A toy rover has two headlights on its nose. This part holds one lamp, throws its light forward and gives the headlight its look.
- The body is split level with the lamp's axis. Its two halves form a round opening of 23.3 mm.
- The lower half has a slot across the axis, 3 mm long fore and aft, 33 mm wide and 3.6 mm deep below the split. The upper half closes it.
- The skin crosses the axis about 6 mm ahead of the slot's middle. The headlight may stand out up to 6 mm from there.
- Lamp: 5 mm LED, 8.6 mm long, with a 5.8 mm flange 1 mm thick, fitted from behind.
- A collision pushes straight back on it with 50 N.
- Indoor use; 100,000 a year.

The split body can hold this part without screws, so I give it two ears that drop into the slot and are shut in from above. They span 31 mm, and are 2.8 mm thick and 3.4 mm high. In a collision each takes 25 N. Even if that acts at the ear's tip, 4 mm out, it gives 25 x 4 / 4.4 mm³ = 23 MPa, which ABS carries.

The body is a moulded cone, 23.1 mm across where it sits in the opening. It tapers over the 4.5 mm that stand out of the skin. A sunk reflector opens at about 50 degrees a side from a 5.2 mm bore, which leaves room for glue round the LED. The LED's flange stops on the end of the bore, and its tip ends 1 mm behind the rim, out of the way of knocks.

The back is hollow, with walls of about 1.5 mm, so the face won't sink. Everything draws along the axis, without slides.

CAD program (CadQuery, mm):

```python
"""Pod. A lamp pod: a cone with a sunk reflector; it points to +z, and +y is up."""

import cadquery as cq

TRIM_WALL = 1.6
POD_R = 11.5
POD_TIP_R = 8.8
POD_CONE = 4.5
POD_L = 12
POD_LAMP, POD_EAR, POD_EAR_SPAN, POD_EAR_H = 8.6, 2.8, 31, 3.5
LAMP_BORE = 5.2

rim = POD_TIP_R - 1.5
pod = (
    cq.Workplane("XZ")
    .polyline([
        (LAMP_BORE / 2, -POD_LAMP), (LAMP_BORE / 2, -4), (rim, 0), (POD_TIP_R - 0.3, 0),
        (POD_TIP_R + 0.2, -0.3), (POD_R - 0.1, -POD_CONE), (POD_R + 0.05, -POD_L),
        (POD_R - TRIM_WALL + 0.05, -POD_L), (POD_R - TRIM_WALL - 0.1, -POD_CONE - 0.6),
        (rim + 0.7, -1.9), (rim - 0.3, -1.9), (4.1, -4.6), (4, -POD_LAMP),
    ])
    .close()
    .revolve(360, (0, 0, 0), (0, 1, 0))
)
pod = pod.edges("%CIRCLE").filter(lambda e: abs(e.Center().z + POD_CONE) < 0.15).fillet(2)

# ears
ear_x = POD_EAR_SPAN / 2 - 2.5
ear_y = -POD_EAR_H / 2 - 0.05
ears = (
    cq.Workplane("XY", origin=(0, 0, -POD_L))
    .pushPoints([(-ear_x, ear_y), (ear_x, ear_y)])
    .rect(5, POD_EAR_H - 0.1)
    .extrude(POD_EAR)
)

result = pod.union(ears)
```
